One plate a year, to fill the 31 mm between a die's base and the hardened plate behind its punches. Datum: base exit end, centre line; x/y in mm.

The stack covers x 573 to 894, y ±184. A clamp nut needs an 80 mm circle at 908/0.

Passing through:
- 16 mm stripper bolts: 628/±163, 844/±163, 598/±57, 812/15, 749/-24
- M10 screws: 588/±128, 697/±160, 878/±125
- 10 mm locating dowels: 771/±165
- punch screws with heads up to 13 mm, reached from the base: 704/±14, 794/-114, 827/-114, 648/-90, 648/-109, 650/101, 672/115, 768/±59

Die springs for 32 mm holes, 89 mm free, stand at 598/±96, 710/±76, 865/±84, 660/±158, 735/±158, 808/±158, 601/0, 654/0, 777/0, 845/0. Their far seat is 58 mm above this plate; preload is 5 mm.

Punches press with up to 80 MPa.

This plate is only squeezed. The 80 MPa is a third of the yield of S235 and has spread out by the time it is through the hardened plate, so mild steel is enough and is the cheapest to drill this often.

The spring sets the pockets: 89 less 5 preload less 58 leaves 26 mm. That keeps a 5 mm floor, which lies flat on the base and cannot bend.

Bolts pass through 17 mm holes and stack screws through 11 mm. The punch screws get 15 mm, so that their heads and the key go right through. Only the dowel holes are reamed, to 10.015 mm.

The blank weighs almost 29 kg, so two M12 threads take eye bolts. Four 6.6 mm holes hold the plate down for milling. Both faces are then ground parallel to 31 mm, because they carry the height of every punch in the stack.

The part in build123d (millimetres):

```python
"""Riser."""

from typing import NamedTuple
from build123d import *

FRONT, REAR = -1, 1
UP = (Align.CENTER, Align.CENTER, Align.MIN)


def on(side, points):
    """Places or corners of the rear side, put on the given side."""
    return [(x, side * y, *radius) for x, y, *radius in points]


def both(*points):
    return on(FRONT, points) + on(REAR, points)


def symmetric(half):
    return half + on(FRONT, half)[::-1]


def rectangle(x0, x1, y0, y1):
    return [(x0, y0), (x1, y0), (x1, y1), (x0, y1)]


def rounded(corners, radius):
    """Corners as (x, y, radius); those that name a radius keep it."""
    return [(*corner, radius)[:3] for corner in corners]


STRIP_W = 232
PITCH = 64.5
SHOE_T = 45
PLATE_W, PLATE_R, EDGE = 368, 2, 1
CUT_X = (573, 894)
RISER_T = 31
BACKING_T = 12
FORM_BACKING_Z = SHOE_T
FORM_PLATE_Z = FORM_BACKING_Z + BACKING_T
CUT_BACKING_Z = SHOE_T + RISER_T
CUT_PLATE_Z = CUT_BACKING_Z + BACKING_T
DOWEL_SLIP = 0.015
ENTRY_NOTCH_X, ENTRY_NOTCH_D = 908, 80
SPRING_HOLE = 32
SPRING_POCKET = 26
CUT_SPRINGS = both((598, 96), (710, 76), (865, 84), (660, 158), (735, 158), (808, 158)) + [(x, 0) for x in (601, 654, 777, 845)]
BOLT_D = 16
CUT_BOLTS = both((628, 163), (844, 163), (598, 57)) + [(812, 15), (749, -24)]
CUT_SCREWS, CUT_DOWELS = both((588, 128), (697, 160), (878, 125)), both((771, 165))
ACCESS_D = 15  # through shoe and riser to the screws of the shaped punches, which then draw out through the stripper
EYE_M, EYE_DEPTH = 12, 22
CUT_EYES = both((733, 115))
CUT_TOOLING = [(613, 143), (638, -141)] + both((855, 143))


class Trim(NamedTuple):
    """A cutting punch: it stands on the backing plate and is screwed from behind."""
    corners: list
    screws: list
    m: int = 8
    base: float = CUT_PLATE_Z
    heel: tuple = ()  # a band beside the strip, from y to y, that enters the die first and takes the side thrust
    vented: bool = False  # the first screw's hole runs on to the face, and breaks the oil film under the slug


HEEL_Y = STRIP_W / 2 + 2
NOTCH_X, NOTCH_Y, NOTCH_L = 843, (-124, -105), PITCH + 0.1  # the side notch lets the strip feed one pitch; the pilots draw back the rest
SLOT_CORNERS = [(752, 53), (783, 53), (783, 65), (760, 65), (760, 75), (765, 80), (760, 85), (752, 77)]
END_CORNERS = [(44, 39), (53, 39), (67, 26), (75, 26), (75, 33), (80, 37), (80, 43), (75, 47), (75, 56), (44, 56)]
SLOT_SCREW, END_SCREW = [(768, 59)], [(66, 46)]
TRIMS = {
    "Centre punch": Trim(symmetric([(733, 2), (724, 3), (720, 10), (720, 28), (712, 28), (699, 40), (690, 40), (690, 34),
                                    (682, 34), (682, 27), (688, 22), (688, 3), (679, 2)]), both((704, 14))),
    "Pitch punch": Trim(rectangle(NOTCH_X - NOTCH_L, NOTCH_X, *NOTCH_Y), [(794, -114), (827, -114)], heel=(NOTCH_Y[0], -HEEL_Y)),
    "Front wing punch": Trim([(622, -118), (676, -118), (676, -106), (669, -104), (667, -93), (658, -89), (658, -77),
                              (630, -77), (630, -83), (637, -85), (637, -93), (622, -106)], [(648, -90), (648, -109)], vented=True),
    "Rear wing punch": Trim([(620, 124), (620, 107), (637, 93), (637, 85), (630, 83), (630, 77), (658, 77), (658, 89),
                             (667, 93), (669, 104), (689, 106), (689, 124)], [(650, 101), (672, 115)], heel=(HEEL_Y, 124), vented=True),
    "Front slot punch": Trim(on(FRONT, SLOT_CORNERS), on(FRONT, SLOT_SCREW), 6),
    "Rear slot punch": Trim(SLOT_CORNERS, SLOT_SCREW, 6),
    "Parting punch": Trim(rounded([(126, -24), (180, -24), (180, 24), (135, 24), (126, 15)], 4), [(136, -4), (170, 4)],
                          base=FORM_PLATE_Z, vented=True),
    "Front end punch": Trim(on(FRONT, END_CORNERS), on(FRONT, END_SCREW), base=FORM_PLATE_Z),
    "Rear end punch": Trim(END_CORNERS, END_SCREW, base=FORM_PLATE_Z),
}
CUT_TRIMS = [trim for trim in TRIMS.values() if trim.base == CUT_PLATE_Z]
THREAD_PITCH = {4: 0.7, 6: 1, 8: 1.25, 10: 1.5, 12: 1.75, 16: 2}
TAP_DRILL = {4: 3.3, 6: 5, 8: 6.8, 10: 8.5, 12: 10.2, 16: 14}
CLEARANCE = {4: 4.5, 6: 6.6, 8: 9, 10: 11, 16: 17.5}


class Holes(NamedTuple):
    """One row of a hole chart."""
    kind: str  # jig (drilled first of all), drill, flat (flat-bottomed), tap, ream, and last wire, sink (both spark-eroded) or grind
    d: float
    at: list
    depth: float = 0  # 0: through
    back: bool = False  # measured from the back


def tapped(m, at, depth, back=False, vented=False):
    return [Holes("drill", TAP_DRILL[m], at, 0 if vented else depth + 3 * THREAD_PITCH[m], back), Holes("tap", m, at, depth, back)]


def passages(springs, bolts, tooling, depth=0):
    return [Holes("flat", SPRING_HOLE, springs, depth), Holes("drill", BOLT_D + 1, bolts), Holes("jig", CLEARANCE[6], tooling)]


def eyes(at):
    return tapped(EYE_M, at, EYE_DEPTH, vented=True)


CUT_ACCESS = [place for trim in CUT_TRIMS for place in trim.screws]
RISER_HOLES = passages(CUT_SPRINGS, CUT_BOLTS, CUT_TOOLING, SPRING_POCKET) + eyes(CUT_EYES) + [
    Holes("drill", CLEARANCE[10], CUT_SCREWS), Holes("ream", 10 + DOWEL_SLIP, CUT_DOWELS), Holes("drill", ACCESS_D, CUT_ACCESS)]


def outline(corners, gap=0):
    """A polygon with a radius at each corner, grown by a gap."""
    with BuildSketch() as sketch:
        turning = sum(a[0] * b[1] - a[1] * b[0] for a, b in zip(corners, corners[1:] + corners[:1]))
        Polygon(*[corner[:2] for corner in (corners if turning > 0 else corners[::-1])], align=None)
        for x, y, radius in corners:
            fillet(sketch.vertices().sort_by_distance((x, y, 0))[0], radius)
        if gap:
            offset(amount=gap)
    return sketch.sketch


def cutting_shape():
    with BuildSketch() as shape:
        Polygon(*rectangle(*CUT_X, -PLATE_W / 2, PLATE_W / 2), align=None)
        with Locations((ENTRY_NOTCH_X, 0)):
            Circle(ENTRY_NOTCH_D / 2, mode=Mode.SUBTRACT)
        fillet(shape.vertices(), PLATE_R)
    return shape.sketch


shape = cutting_shape()
thickness = RISER_T
chart = RISER_HOLES
openings = ()
edge = EDGE

with BuildPart() as piece:
    extrude(shape, thickness, dir=(0, 0, 1))
    if edge:
        chamfer(piece.edges().filter_by(Plane.XY), edge)
    for row in chart:
        depth = row.depth or thickness
        with Locations(*[(x, y, 0 if row.back else thickness - depth) for x, y in row.at]):
            Cylinder(row.d / 2, depth, align=UP, mode=Mode.SUBTRACT)
    for corners, gap in openings:
        extrude(outline(corners, gap), thickness, dir=(0, 0, 1), mode=Mode.SUBTRACT)

result = piece.part
```
